Two of these carry the outer axis of a small gimbal that keeps seismic sensors level, 1.7 kg in all, inside a round case filled with silicone oil. From the gimbal's centre, with x along the axis, each hangs from a flat lid 24.9 mm above, which has M4 threads at x = 52, y = ±20 mm and a 3 mm dowel at y = 0, and holds a 6 × 15 × 5 mm ball bearing with its outer face at x = 56 mm and a 1 mm shim or spring washer behind it. The swinging ring reaches 43 mm out, the case's bore has a radius of 64 mm, and the two bearings must line up; the yearly need is 60.

Between the ring and the case's bore there are 21 mm. I use a 12 mm thick plate from x = 46 to 58 mm, which clears the ring by 3 mm. It is milled from 6061, since load is slight and an accurate seat matters more.

The bearing goes in from outside. Its 15 mm seat is 8 mm deep, which takes shim and bearing and leaves a 2 mm rim. Behind it a 4 mm lip with a 12 mm bore holds the shim and lets the pivot pass. The plate is 24 mm wide and rounded about the axis.

At the top, ears 50 mm wide and 8 mm thick take the two screws in 4.5 mm holes. Their corners reach 63.2 mm from the centre, just inside the bore. The screws have play, so a 3 mm dowel hole, 6 mm deep, sets the position. The play still lets the hanger turn by 0.25 / 20 rad, or 0.7°, so it must be squared before the screws are tightened. Outline and seat are cut in one set-up, which keeps them true to each other.

CAD program (FreeCAD, mm):

```python
"""Hanger."""

import FreeCAD as App
import Part
from FreeCAD import Vector
from math import cos, radians, sin

GIMBAL_RANGE = 20
RING_R, RING_H, EDGE = 43, 22, 0.5
LID_GAP = (RING_R - EDGE) * sin(radians(GIMBAL_RANGE)) + RING_H / 2 * cos(radians(GIMBAL_RANGE))  # stops the ring
BEARING_D = 15
BEARING_W = 5
BEARING_RELIEF = 12
PIVOT_JOURNAL = 16
PILOT = 3
SHIM_T = 1
SEAT_DEPTH = BEARING_W + SHIM_T
OUTER_HEAD = RING_R - PILOT + PIVOT_JOURNAL
HANGER_X, HANGER_T, HANGER_W, HANGER_EARS, HANGER_EAR_T, HANGER_SCREW_Y = 52, 12, 24, 50, 8, 20
DOWEL_D = 3
DOWEL_HOLE = 6
CLEAR = {3: 3.4, 4: 4.5, 5: 5.5, 6: 6.6, 8: 9, 10: 11}
SIDES = (1, -1)
UP = Vector(0, 0, 1)


def bores(points, way, d, depth):
    """Flat-bottomed holes, each sunk from its point against the way."""
    return [Part.makeCylinder(d / 2, depth + 1, point - way * depth, way) for point in points]


def bearing_seat(pivot, way, rim):
    """A seat for a 696 bearing and its shim or wave washer, open toward the pivot screw's head and rim deep beyond it."""
    return bores([pivot + way * rim], way, BEARING_D, rim + SEAT_DEPTH) + bores([pivot], way, BEARING_RELIEF, 11)


def hanger_outline(x):
    w, ear = HANGER_W / 2, HANGER_EARS / 2
    shoulder = LID_GAP - HANGER_EAR_T
    r = 4
    mid_y = w + r - r * cos(radians(45))
    mid_z = shoulder - r + r * sin(radians(45))

    def p(y, z):
        return Vector(x, y, z)

    outline = [
        Part.Arc(p(-w, 0), p(0, -w), p(w, 0)),
        Part.LineSegment(p(w, 0), p(w, shoulder - r)),
        Part.Arc(p(w, shoulder - r), p(mid_y, mid_z), p(w + r, shoulder)),
        Part.LineSegment(p(w + r, shoulder), p(ear, shoulder)),
        Part.LineSegment(p(ear, shoulder), p(ear, LID_GAP)),
        Part.LineSegment(p(ear, LID_GAP), p(-ear, LID_GAP)),
        Part.LineSegment(p(-ear, LID_GAP), p(-ear, shoulder)),
        Part.LineSegment(p(-ear, shoulder), p(-w - r, shoulder)),
        Part.Arc(p(-w - r, shoulder), p(-mid_y, mid_z), p(-w, shoulder - r)),
        Part.LineSegment(p(-w, shoulder - r), p(-w, 0)),
    ]
    return Part.Face(Part.Wire([curve.toShape() for curve in outline]))


face = HANGER_X + HANGER_T / 2
hanger = hanger_outline(HANGER_X - HANGER_T / 2).extrude(Vector(HANGER_T, 0, 0))
for bore in bearing_seat(Vector(OUTER_HEAD, 0, 0), Vector(1, 0, 0), face - OUTER_HEAD):
    hanger = hanger.cut(bore)
rim_edges = [
    e for e in hanger.Edges
    if isinstance(e.Curve, Part.Circle)
    and abs(e.Curve.Radius - BEARING_D / 2) < 1e-5
    and abs(e.CenterOfMass.x - face) < 1e-5
]
hanger = hanger.makeChamfer(EDGE, rim_edges)
screws = [Vector(HANGER_X, s * HANGER_SCREW_Y, LID_GAP) for s in SIDES]
for bore in bores(screws, UP, CLEAR[4], HANGER_EAR_T + 1):
    hanger = hanger.cut(bore)
for bore in bores([Vector(HANGER_X, 0, LID_GAP)], UP, DOWEL_D, DOWEL_HOLE):
    hanger = hanger.cut(bore)

result = hanger.removeSplitter()
Part.show(result)
```
